Behind a drone's 6 mm plywood firewall sits a pusher motor whose mounting face must stand 12 mm aft of the firewall's rear face, to bring the propeller clear of the cowl; design what fills that distance, for 24 aircraft a year. The motor is 50 mm across with a flat foot of 44 mm and four M4 threads, 8 mm deep, on a 30 mm circle, and the firewall has matching 4.5 mm holes round a 12 mm centre hole, with cooling openings that begin 36 mm from the axis. Peak torque is 1.35 N m, motor and propeller weigh 0.41 kg and see 3 g on landing, and thrust presses the motor forward.

This is a spacer in compression, so it needs a flat face and little weight. A 12 mm plywood disc weighs about 15 g, where aluminium of the same size would weigh nearly 60 g, and it glues straight to the firewall.

At 50 mm across it matches the motor's body. The 44 mm foot is supported all round with 3 mm to spare, and the cooling openings stay 11 mm clear of the edge.

Torque puts 1.35/(4 x 0.015) = 22.5 N on each screw. Over a 4 mm screw in 12 mm of plywood that is about 0.5 MPa, so no bushes are needed.

The outline is laser-cut. The four 4.5 mm screw holes are drilled in a jig, to run square through the thickness and meet the firewall's. The 12 mm centre hole continues the one in the firewall.

CAD program (CadQuery, mm):

```python
"""Motor mount."""

from math import radians, sin
import cadquery as cq


def sind(angle):
    return sin(radians(angle))


M4_CLEAR = 4.5
PUSHER_D = 50
PUSHER_PCD = 30
MOUNT_T = 12


def grid(size, centre=(0, 0)):
    """Four points at the corners of a rectangle."""
    return [(centre[0] + i * size[0] / 2, centre[1] + j * size[1] / 2) for j in (-1, 1) for i in (1, -1)]


def on_circle(diameter):
    return grid((diameter * sind(45),) * 2)


result = (
    cq.Workplane("XY")
    .circle(PUSHER_D / 2)
    .circle(6)
    .pushPoints(on_circle(PUSHER_PCD))  # four M4 on a 30 mm circle, the motor's face
    .circle(M4_CLEAR / 2)
    .extrude(MOUNT_T / 2, both=True)
)
```
